- Stays on a centrifuge's motor shaft; centres, drives and latches a lift-off rotor. 3,000 a year.
- Datum: shaft axis; z 0 at the large end of the shaft's taper.
- Shaft: 16 mm at z 0, taper 1 in 5, 13 mm long, tapped M5. Screw M5 × 12, head 8.5 × 5 mm.
- Rotor: cone 36 mm at z 0, 35° to the axis, then a 28 mm bore; ceiling at z 38.
- Two pawls, half a turn apart, 7 mm thick, tops at z 32. Their 4.01 mm pivot pins stand at radius 10, from z 19 up past the head. They fold to radius 13.5.
- Pawl pivoting at x −10, y 0: 3 mm spring along x at y 10.2, z 28.5; 2 × 16 mm stop pin at x −7.5, y −5.
- A 9 mm release pin comes down to z 20. Its last 10.2 mm taper to a slim nose, 1.7 mm wide at z 22, which dips into the screw's 4 mm key socket.
- Loads: 150 N pull, 5 N·m.
- Wet, sometimes gritty.

The seats must be true to each other and wear slowly, so the head is turned from 420, hardened, and ground on cone, land, taper and pin holes.

A rotor set down askew would jam on a long fit. Only a land 1.2 mm wide, at 27.95 mm, fits the bore; the rest is 27.4 mm. A groove at the cone's inner end takes grit.

Two slots, 7.1 mm high, are milled in from opposite sides. They leave a 5 mm cap from z 32 to z 37, which takes the pawls' upward push and holds the pivot pins above the pawls. Two posts carry the cap, and sockets in them seat the springs.

A 10 mm bore from the top clears the release pin and the M5 head, and leaves a 3 mm floor over the taper for the screw to pull on. Small holes under the pivot pins let a punch drive them out, so that worn pawls can be renewed.

CAD program (OpenSCAD, mm):

```openscad
// Drive head.

$fn = 96;

DRIVE_R = 10;
BORE_D = 28;
CONE_D = 36;
CONE_ANGLE = 35;
RAMP_Z = 25;
QUENCH_R = 0.5;  // in the milled corners of hardened pieces
CHAMFER = 0.5;
HEAD_H = 37;
TAPER_D = 16;  // seat for the shaft, 1 in 5
TAPER_SMALL_D = 13.2;
TAPER_L = 14;
HEAD_D = 27.4;
LAND_D = 27.95;  // only a narrow land fits the bore: a tilted rotor can't jam
LAND_Z = 22.8;
LAND_W = 1.2;
LAND_FLANK = 0.8;
BOLT_CLEAR = 5.5;
BOLT_SINK_D = 10;
BOLT_Z = 17;
DIRT_GROOVE_W = 3;
DIRT_GROOVE_D = 26;
DRIVE_PIN_D = 4;
DRIVE_PIN_Z = 19;
KNOCK_OUT_D = 2.5;  // for a punch, to renew the pawls
KNOCK_OUT_R = 10.5;
STOP_PIN_D = 2;
STOP_PIN_L = 16;
STOP_PIN_AT = [-7.5, -5];
PAWL_T = 7;
PAWL_PLAY = 0.1;
POST_X = 2.5;  // two posts carry the cap over the pawls and seat their springs
POST_Y = 8;
SLOT_R = 2.5;
PAWL_SPRING_D = 3;
PAWL_SPRING_Y = 10.2;
SOCKET_D = 3.3;
SOCKET_DEPTH = 2;
CONE_H = (CONE_D - BORE_D) / 2 / tan(CONE_ANGLE);
PAWL_SPRING_Z = RAMP_Z + PAWL_T / 2;
SOCKET_POINT = PAWL_SPRING_D / 2 / tan(118 / 2);  // the drill's point, in which the spring centres itself
eps = 0.01;

// Radius of the seating cone at height z.
function cone_r(z) = CONE_D / 2 - z * tan(CONE_ANGLE);

r = HEAD_D / 2;

// for one pawl, with a socket for its spring in the floor
module slot() {
    translate([POST_X, -POST_Y, RAMP_Z - PAWL_PLAY])
        rotate([90, 0, 90])
            hull()
                for (x = [SLOT_R, BORE_D - SLOT_R], y = [SLOT_R, PAWL_T + PAWL_PLAY - SLOT_R])
                    translate([x, y, 0]) {
                        translate([0, 0, -BORE_D])
                            cylinder(r = SLOT_R, h = BORE_D - QUENCH_R);
                        translate([0, 0, -QUENCH_R])
                            rotate_extrude()
                                translate([SLOT_R - QUENCH_R, 0])
                                    circle(QUENCH_R, $fn = 32);
                    }

    tip = SOCKET_DEPTH + SOCKET_POINT;
    translate([POST_X, PAWL_SPRING_Y, PAWL_SPRING_Z])
        rotate([0, 90, 0])
            rotate_extrude()
                polygon([
                    [0, -eps],
                    [SOCKET_D / 2, -eps],
                    [SOCKET_D / 2, tip - SOCKET_POINT * SOCKET_D / PAWL_SPRING_D],
                    [0, tip]
                ]);
}

module body() {
    rotate_extrude()
        difference() {
            polygon([
                [TAPER_D / 2, 0],
                [cone_r(CHAMFER), 0],
                [cone_r(CHAMFER), CHAMFER],
                [BORE_D / 2, CONE_H],
                [r, CONE_H],
                [r, LAND_Z - LAND_FLANK],
                [LAND_D / 2, LAND_Z],
                [LAND_D / 2, LAND_Z + LAND_W],
                [r, LAND_Z + LAND_W + LAND_FLANK],
                [r, HEAD_H - 1],
                [r - 1, HEAD_H],
                [0, HEAD_H],
                [0, TAPER_L],
                [TAPER_SMALL_D / 2, TAPER_L]
            ]);
            // dirt groove
            hull()
                for (x = [DIRT_GROOVE_W / 2, CONE_D - DIRT_GROOVE_W / 2])
                    translate([DIRT_GROOVE_D / 2 + x, CONE_H])
                        circle(d = DIRT_GROOVE_W);
        }
}

module bolt_hole() {
    translate([0, 0, -eps])
        cylinder(d = BOLT_CLEAR, h = HEAD_H);
    // sink for the bolt's head, with a rounded corner at its floor
    translate([0, 0, BOLT_Z])
        rotate_extrude()
            hull() {
                square([BOLT_SINK_D / 2 - QUENCH_R, QUENCH_R]);
                translate([BOLT_SINK_D / 2 - QUENCH_R, QUENCH_R])
                    circle(QUENCH_R, $fn = 32);
                translate([0, QUENCH_R])
                    square([BOLT_SINK_D / 2, HEAD_H - BOLT_Z]);
            }
}

difference() {
    body();
    bolt_hole();
    for (a = [0, 180])
        rotate(a) {
            translate([DRIVE_R, 0, DRIVE_PIN_Z - 1])
                cylinder(d = DRIVE_PIN_D, h = HEAD_H - DRIVE_PIN_Z + 1 + eps);
            translate([KNOCK_OUT_R, 0, -eps])
                cylinder(d = KNOCK_OUT_D, h = HEAD_H);
            translate([STOP_PIN_AT[0], STOP_PIN_AT[1], HEAD_H - STOP_PIN_L - 1])
                cylinder(d = STOP_PIN_D, h = STOP_PIN_L + 1 + eps);
            slot();
        }
}
```
